In a screw terminal, this piece lifts the wire against a fixed current bar. Datum: the screw's axis, and the height of the terminal rail's top.

- Bar through it: 3.5 mm wide, from height -0.5 to 1.0, ending 2.85 mm in front of the axis.
- M3 x 6 screw: its tip stands on the bar, its head's underside is at 7.0. Tightened to 0.5 N·m, it pulls with about 830 N.
- Wires 0.5 to 4 mm² arrive from the front through a throat 3.6 mm wide, from -3.9 to -0.7, which ends 3.0 mm before the axis.
- Open, nothing may stand in that throat. Closed, no wire may slip in underneath.
- It slides in a plastic well, at least 6.2 mm wide and 6.0 mm long, which keeps it from turning.
- Indoor cabinet air, no maintenance.
- Needed: 70,000 a year.

The pull must close in metal, so the piece is a loop round bar and wire. It is stamped from 1 mm DC01 strip and folded on a multi-slide, then tapped, case hardened for the thread and floor, and zinc plated.

Outside it is 6.0 x 5.7 mm, to slide in the well. Inside it is 4.0 mm wide, and open its floor lies at -4.1, so the throat is clear by 0.2 mm at the sides and below. It rises 3.5 mm to shut on the bar, and its top then stays 0.25 mm under the screw head. But the thread of a standard M3 x 6 may end 1.0 mm below the head. A cage threaded up to its top would stop 0.75 mm short; the gap under the bar would then be 0.85 mm, and a solid 0.5 mm² wire, 0.8 mm thick, would stay loose. So the roof's upper lap has a plain hole, 3.4 mm wide, and the cage's thread begins 1.15 mm below its top. With the cage shut that is 1.4 mm below the head, 0.4 mm clear of the end of the screw's thread.

The strip's ends overlap in the roof. The screw is threaded in the lower lap only: 1 mm, two turns. The 830 N shear about 8 mm² of this thread, at some 100 N/mm²; DC01 bears about 160 even before hardening. The pull also presses the lower lap up against the upper one, which ties the loop shut.

A skirt 2.8 mm wide hangs from the floor's front edge to -7.6. With the cage up it still reaches -4.1, below the throat. Relief cuts beside it free its bend from the side walls. Floor and thread remain to be torque tested.

CAD program (CadQuery, mm):

```python
"""Clamp cage. A loop of strip. The screw is threaded in the lower lap of its roof and stands on the bar; its floor squeezes the wire against the bar."""

import cadquery as cq

BAR_T = 1.5
BAR_TOP = 1
CAGE_W, CAGE_L, CAGE_T, CAGE_R, CAGE_TRAVEL = 6, 5.7, 1, 0.5, 3.5
CAGE_GAP, LAP_GAP, LAP_END = 0.1, 0.15, 1.8  # the bar lands on the cage's inside radii
SKIRT_W, SKIRT_H, RELIEF_L, RELIEF_H = 2.8, 3.5, 1.8, 0.6
CAGE_FLOOR, CAGE_ROOF = BAR_TOP - BAR_T - CAGE_GAP - CAGE_TRAVEL, BAR_TOP + CAGE_GAP
CAGE_TOP = CAGE_ROOF + 2 * CAGE_T + LAP_GAP
M3 = (3, 0.5, 5.6, 2.4, 3.2)
M3_CLEAR = 3.4


def bent_strip(plane, outside, inside, width, thickness, radius):
    """A bent strip, from the sharp lines of its outside and inside faces."""
    strip = cq.Workplane(plane).polyline(outside + inside[::-1]).close().extrude(width)
    for side, bend_radius in ((outside, radius + thickness), (inside, radius)):
        bends = [plane.toWorldCoords((x, y, width / 2)) for x, y in side[1:-1]]
        strip = (
            strip.edges()
            .filter(lambda e: any((e.Center() - bend).Length < 1e-3 for bend in bends))
            .fillet(bend_radius)
        )
    return strip


CAGE_X, CAGE_BOTTOM = CAGE_W / 2, CAGE_FLOOR - CAGE_T
CAGE_OUTSIDE = [(-LAP_END, CAGE_ROOF + CAGE_T), (CAGE_X, CAGE_ROOF + CAGE_T), (CAGE_X, CAGE_BOTTOM),
                (-CAGE_X, CAGE_BOTTOM), (-CAGE_X, CAGE_TOP), (CAGE_X, CAGE_TOP)]
CAGE_INSIDE = [(-LAP_END, CAGE_ROOF), (CAGE_X - CAGE_T, CAGE_ROOF), (CAGE_X - CAGE_T, CAGE_FLOOR),
               (CAGE_T - CAGE_X, CAGE_FLOOR), (CAGE_T - CAGE_X, CAGE_TOP - CAGE_T), (CAGE_X, CAGE_TOP - CAGE_T)]
SKIRT_OUTSIDE = [(0, CAGE_FLOOR), (-CAGE_L / 2, CAGE_FLOOR), (-CAGE_L / 2, CAGE_FLOOR - SKIRT_H)]
SKIRT_INSIDE = [(0, CAGE_BOTTOM), (CAGE_T - CAGE_L / 2, CAGE_BOTTOM), (CAGE_T - CAGE_L / 2, CAGE_FLOOR - SKIRT_H)]

cage = bent_strip(cq.Plane.named("XZ", (0, CAGE_L / 2, 0)), CAGE_OUTSIDE, CAGE_INSIDE, CAGE_L, CAGE_T, CAGE_R)

relief = (
    cq.Workplane("XY", origin=(0, (RELIEF_L - CAGE_L) / 2, CAGE_FLOOR + RELIEF_H))
    .rect(CAGE_W, RELIEF_L)
    .extrude(-SKIRT_H)
)

# the skirt leads the wire in, and shuts the throat under the raised floor
skirt = bent_strip(cq.Plane.named("YZ", (-SKIRT_W / 2, 0, 0)), SKIRT_OUTSIDE, SKIRT_INSIDE, SKIRT_W, CAGE_T, CAGE_R)

screw_hole = cq.Workplane("XY").circle(M3[0] / 2).extrude(CAGE_TOP)

# the upper lap is not threaded: as the cage shuts, the screw's unthreaded end under its head enters here
clear_hole = cq.Workplane("XY", origin=(0, 0, CAGE_TOP)).circle(M3_CLEAR / 2).extrude(-CAGE_T - LAP_GAP / 2)

result = cage.cut(relief).union(skirt).cut(screw_hole).cut(clear_hole)
```
